- Upper cover over a spraying drone's front electronics.
- Datum: on the centre line, at the front face of the frame's end member, at the height of the seam with the lower cover; x forward, z up.
- Seam outline: half-width 86 mm at x 163, 137 at x 122, 176 at x 52.
- Fixing points: posts of the lower cover at x 115, y ±104, top at z 32; frame corners at x -13, y ±168, top at z 39. Screws go down into all four.
- The frame lies behind the datum; near y ±180 the arm hinges reach about 30 mm ahead of it. Both must stay free. On the centre line the tank begins at x -35.
- Leads cross the end member near y ±125, up to z 70.
- Two satellite antennas, 21 mm in diameter and 36 mm long, stand upright at x 24, y ±147, and need a clear view of the sky.
- Rotor wash, sun, chemicals, hosing. Mechanics remove it often.
- 300 a year.

ASA keeps its strength and colour in sunlight and lets satellite signals through. At 300 a year a vacuum-formed cover would need a cheaper tool, but its bosses and antenna housings would have to be glued on. Injection moulding forms them with the shell.

The wall is 2.2 mm, with 2° of draft and edges rounded to 5 mm. The antenna posts have 1.2° and 4 mm, the screw wells and their bosses 0.7°. A curved hood rises to about 100 mm over the seam. The ridges beside it rise to about 80 mm and clear the leads. Its rear edge is cut away round the frame and hinges, while two wings reach back over the frame's corners to their screws.

Each antenna stands in a hollow post, 30 mm across at the top and closed above, so rain can't enter. The posts lift the antennas to z 97.

Four screws hold the shell, all from above, so it comes off without turning the aircraft over. They sit in wells 8.6 mm wide, with 3 mm of plastic under each head.

The model, in FreeCAD:

```python
"""Nose shell. Here the nose points to -x, and the brief's datum lies at x -305, z 558."""

import math
import FreeCAD as App
import Part
from FreeCAD import Vector

ARM_Z = 565
MEMBER_OUT = 305
CORNER_H = 64
SHELL_WALL, SHELL_R, SEAM_Z, WING_Z, SHELL_DRAFT = 2.2, 5, 558, 598, 2
SHELL_BACK = MEMBER_OUT + 2
NOSE_PLAN = [(-468, 86), (-427, 137), (-357, 176), (-274, 150)]
NOSE_CHEEK = [((-466, 85, 608), (-425, 135, 597), (-356, 172, 602)), ((-356, 172, 602), (-300, 156, 608), (-356, 110, 614))]
HOOD_PLAN, HOOD_CROWN = [(-468, 84), (-372, 112), (-273, 119)], [(-467, 615), (-375, 649), (-273, 660)]
RIDGE_PLAN = [(-450, 70), (-446, 103), (-342, 152), (-250, 181), (-229, 177), (-230, 149), (-316, 70)]
RIDGE_TOP = [((-452, 100, 616), (-342, 138, 637), (-342, 100, 640)), ((-342, 138, 637), (-342, 100, 640), (-250, 160, 639)), ((-452, 104, 606), (-342, 152, 618), (-342, 138, 637)),
             ((-342, 152, 618), (-250, 181, 616), (-250, 163, 639)), ((-229, 150, 622), (-229, 177, 620), (-243, 160, 639))]
WING_PLAN = [(-290, 126), (-338, 199), (-224, 199), (-226, 160), (-268, 126)]
WING_TOP = [((-330, 199, 611), (-226, 199, 612), (-280, 150, 617))]
CHEEK_TOP = 612
POST_X, POST_Y, POST_D, POST_TOP = -329, 147, 33, 657
WING_SCREW = (292, 168)
NOSE_SCREW = (-420, 104)
POST_SEAT = 590
NOSE_DIMPLE = (-459, 0, 619)
UP, DOWN = Vector(0, 0, 1), Vector(0, 0, -1)


def stud(x, y, z0, z1, d, draft=1.0):
    """An upright boss or cored hole of diameter d at z1, which widens toward z0."""
    height = abs(z1 - z0)
    return Part.makeCone(d / 2 + height * math.tan(math.radians(draft)), d / 2, height,
                         Vector(x, y, z0), UP if z1 > z0 else DOWN)


def both_sides(half):
    """A whole outline from its half at +y."""
    return [*half, *[(x, -y) for x, y in reversed(half) if y]]


def faceted(plan, z0, z1, facets=(), wall=0.0, at=SEAM_Z, mirrored=True, crown=None):
    """A convex body: a plan at height "at" with draft, cut by facets, its edges rounded to SHELL_R. With wall, what lies that far inside."""
    plan = both_sides(plan) if mirrored else plan
    facets = [*facets, *[[(x, -y, z) for x, y, z in f] for f in facets if mirrored]]
    middle = Vector(sum(p[0] for p in plan) / len(plan), sum(p[1] for p in plan) / len(plan), at)
    draft = math.radians(SHELL_DRAFT)
    planes = [(Vector(0, 0, z0), DOWN), (Vector(0, 0, z1), UP)]
    for a, b in zip(plan, plan[1:] + plan[:1]):
        out = Vector(b[1] - a[1], a[0] - b[0], 0).normalize()
        out = out * math.copysign(1, out.dot(Vector(*a, at) - middle))
        planes.append((Vector(*a, at), out * math.cos(draft) + UP * math.sin(draft)))
    for a, b, c in facets:
        out = (Vector(*b) - Vector(*a)).cross(Vector(*c) - Vector(*a)).normalize()
        out = out * math.copysign(1, out.dot(Vector(*a) - middle))
        if all((out - n).Length > 1e-6 for _, n in planes):
            planes.append((Vector(*a), out))
    core = Part.makeBox(1200, 1200, z1 - z0 + 2, Vector(-600, -600, z0 - 1))
    if crown:
        circle = Part.Circle(*[Vector(x, 0, z) for x, z in crown])
        core = core.common(Part.makeCylinder(circle.Radius - SHELL_R, 1000, circle.Center - Vector(0, 500, 0), Vector(0, 1, 0))).Solids[0]
    for origin, out in planes:
        outside = Part.makeBox(4000, 4000, 4000, Vector(-2000, -2000, 0))
        outside.Placement = App.Placement(origin - out * SHELL_R, App.Rotation(UP, out))
        core = core.cut(outside).Solids[0]
    return core.makeOffsetShape(SHELL_R - wall, 0.0001, inter=True).Solids[0]


def pair(shape):
    return [shape, shape.mirror(Vector(0, 0, 0), Vector(0, 1, 0))]


def nose_body(wall=0.0):
    low = SEAM_Z - 20
    post = stud(POST_X, POST_Y, WING_Z - 8, POST_TOP - wall, POST_D - 3 - 2 * wall, 1.2)
    top_edge = max(post.Edges, key=lambda e: e.CenterOfMass.z)
    post = post.makeFillet(4 - wall, [top_edge])
    nose = faceted(NOSE_PLAN, low, CHEEK_TOP, NOSE_CHEEK, wall=wall)
    for shapes in (
        [faceted(HOOD_PLAN, low + 2, 680, wall=wall, crown=HOOD_CROWN)],
        pair(faceted(RIDGE_PLAN, low + 4, 660, RIDGE_TOP, wall=wall, mirrored=False, at=600)),
        pair(faceted(WING_PLAN, WING_Z - 14, 660, WING_TOP, wall=wall, mirrored=False, at=WING_Z)),
        pair(post),
    ):
        nose = nose.fuse(shapes).removeSplitter()
    return nose


def frame_notch():
    """What the shell leaves free for the frame and the hinges."""
    y = 149
    wires = []
    for k, z in ((3, SEAM_Z - 30), (0, WING_Z)):
        plan = both_sides([(-200, 230), (-(SHELL_BACK + (230 - y) * 0.66 + k), 230), (-(SHELL_BACK + k), y)])
        wires.append(Part.makePolygon([Vector(px, py, z) for px, py in plan + plan[:1]]))
    return Part.makeLoft(wires, True, True)


def shell_wells():
    """Each sunk screw of the shell: x, y and the height that its boss stands on."""
    x, y = NOSE_SCREW
    return [(x, j * y, POST_SEAT) for j in (-1, 1)] + [(-WING_SCREW[0], j * WING_SCREW[1], ARM_Z + CORNER_H / 2) for j in (-1, 1)]


def well(x, y, z):
    return stud(x, y, 680, z + 3, 8.6, 0.7)


shell = nose_body().cut(nose_body(SHELL_WALL))
shell = shell.cut(Part.makeBox(1200, 1200, 100, Vector(-600, -600, SEAM_Z - 100)))
shell = shell.cut(frame_notch())

mid_wall = nose_body(SHELL_WALL / 2)
for x, y, z in shell_wells():
    shell = shell.fuse(stud(x, y, 680, z, 12.6, 0.7).common(mid_wall)).removeSplitter()
    shell = shell.cut([well(x, y, z), Part.makeCylinder(2.2, 5, Vector(x, y, z - 1))])

x, y, z = NOSE_DIMPLE
shell = shell.cut(stud(x, y, z + 10, z - 10, 5).cut(nose_body(1)))

result = shell.removeSplitter()
Part.show(result)
```
